This piece passes a nut's thrust of 4.3 kN into the looped end of a clamp band, and turns there as the clamp closes. The loop is 12.4 mm inside, 14.4 mm outside and 21 mm wide, with a slot of 11.5 mm in its middle and a strap at each side. It is bent shut round the piece and welded before the cup goes on. An M6 bolt slides freely through the piece, square to the pivot's axis. The nut bears on a cup that is pressed over the piece's outer end; the cup is 10.1 mm in bore and 7 mm deep inside, with a 0.8 mm corner radius, and must stay clear of the loop. The surroundings are damp and oily. Yearly need: 20,000.

The shape is a T: a barrel that bears on the straps and a stem that stands out through the slot. Turned from bar, most of the metal would go as chips. At 20,000 a year I press it from 1.5 mm annealed 304, with a half shell on each wing, and fold it shut round a mandrel.

The barrel is 12 mm across and 21 mm long, so it has 0.4 mm of play and fills both straps. The stem is 10.2 mm, which clears the slot by 0.65 mm a side; its 7.2 mm bore clears the bolt by 0.6 mm. Less the two 1.8 mm seams, the stem's wall carries 4300 / 35.5 = 121 MPa.

It ends 21 mm from the pivot's axis, which keeps the cup 6.8 mm off the loop. The end has a 0.8 mm radius to seat in the cup. The bolt's hole in the barrel is pierced at 8.4 mm, since folding narrows it to 6.5 mm.

The model, in CadQuery:

```python
"""Trunnion."""

import math

import cadquery as cq

BAND_W = 21
PIVOT_D = 12  # the barrel's outside
PIVOT_HOLE = 8.4  # for the bolt, as pierced in the flat
TRUNNION_T = 1.5
STEM_D, STEM_L, STEM_BLEND = 10.2, 21, 1.2
STEM_SEAM, BARREL_SEAM = 1.8, 0.05
CAP_BEND_R = 0.8


def polar(radius, angle):
    return radius * math.sin(math.radians(angle)), radius * math.cos(math.radians(angle))


def curled_hole(d, mid_r):
    """A round hole that is pierced flat, and flares outward when the strip is curled about z; it faces +x."""
    rim = [polar(d / 2, angle) for angle in range(0, 360, 30)]
    near, far = mid_r / 2, mid_r + 1

    def outline(x):
        return [(x * math.tan(px / mid_r), py) for px, py in rim]

    return (
        cq.Workplane("YZ", origin=(near, 0, 0))
        .spline(outline(near), periodic=True, makeWire=True)
        .workplane(offset=far - near)
        .spline(outline(far), periodic=True, makeWire=True)
        .loft()
    )


def tee(inset):
    """Barrel and stem as one solid, so far under the trunnion's outside."""
    stem = cq.Workplane("YZ").circle(STEM_D / 2 - inset).extrude(STEM_L)
    solid = (
        cq.Workplane("XY")
        .cylinder(BAND_W, PIVOT_D / 2 - inset)
        .rotate((0, 0, 0), (0, 0, 1), 180)
        .union(stem)
        .edges("%BSPLINE")
        .fillet(STEM_BLEND + inset)
    )
    if inset < CAP_BEND_R:
        solid = solid.faces(">X").edges().fillet(CAP_BEND_R - inset)
    return solid


def seam():
    """The gap between the trunnion's half shells: shut along the barrel, open along the stem."""
    return (
        cq.Workplane("XY")
        .box(STEM_L, BARREL_SEAM, 2 * BAND_W, centered=(False, True, True))
        .moveTo(PIVOT_D / 2 + STEM_L / 2, 0)
        .slot2D(STEM_L, STEM_SEAM)
        .extrude(BAND_W, both=True)
    )


outside, inside, gap = tee(0), tee(TRUNNION_T), seam()
hole = curled_hole(PIVOT_HOLE, (PIVOT_D - TRUNNION_T) / 2).rotate((0, 0, 0), (0, 0, 1), 180)

result = outside.cut(cq.Workplane("XY").add(inside).add(gap).add(hole), clean=False)
```
